A robot arm stands on four posts on a low welded stool. We need the stool's top, 400 a year.

Datum: the middle of the post pattern, at the top's upper face. The posts are 25 mm across, at (±80, ±102.5), each held by an M8 screw from below. With the arm moving at its hardest, a post pushes or pulls with up to 650 N.

Underneath, four legs of 50 × 50 × 5 angle have their outer corners at x = -151 and 191, y = ±122. Rails of 50 × 5 flat, on edge, run between them; the middles of the long ones lie at y = ±119.5. Legs and rails are welded to the top. Hands carry the stool by its edges, and coolant drips on it. It is painted together with the frame.

It is to be welded to angle and flat bar, so I use the same S235, as a 6 mm plate cut by laser. The outline is 344 × 246 mm, 1 mm beyond the legs all round. It is centred on the frame, so the post holes lie 20 mm off its middle.

The posts stand close to the long rails, which keeps the plate thin. A post's 650 N acts 17 mm from the rail's middle: 11 N m. Over a strip 50 mm wide, less the 9 mm hole, the section modulus is 41 × 6²/6 = 246 mm³, so the stress is 45 MPa.

The holes are plain 9 mm clearance for M8. After cutting, the plate is bolted down through them and both outer edges are chamfered by 0.5 mm, for the hands and for the paint.

The model, in build123d:

```python
"""Stool top. z = 0 is its underside, so the brief's datum, at the upper face, lies at z = 6."""

from build123d import *

STOOL_L, STOOL_W, STOOL_H, STOOL_T, STOOL_X = 344, 246, 135, 6, 20
STOOL_EDGE = 0.5  # chamfer round both faces of the top
FOOT_X = 102.5
FOOT_Y = 80
CUT = Mode.SUBTRACT
CLEAR = {2.5: 2.9, 3: 3.4, 4: 4.5, 5: 5.5, 6: 6.6, 8: 9}


def holes(spots, d):
    """Round holes in the sketch that is being built."""
    with Locations(*[(x, y) for x, y, *_ in spots]):
        Circle(d / 2, mode=CUT)


POSTS = [Vector(x, y, STOOL_H) for x in (-FOOT_Y, FOOT_Y) for y in (-FOOT_X, FOOT_X)]


def stool_top_blank():
    with BuildPart() as part:
        with BuildSketch():
            with Locations((STOOL_X, 0)):
                RectangleRounded(STOOL_L, STOOL_W, 2)
            holes(POSTS, CLEAR[8])
        extrude(amount=STOOL_T)
    return part.part


with BuildPart() as part:
    add(stool_top_blank())
    chamfer([edge for face in part.faces().filter_by(Axis.Z) for edge in face.outer_wire().edges()], STOOL_EDGE)

result = part.part
```
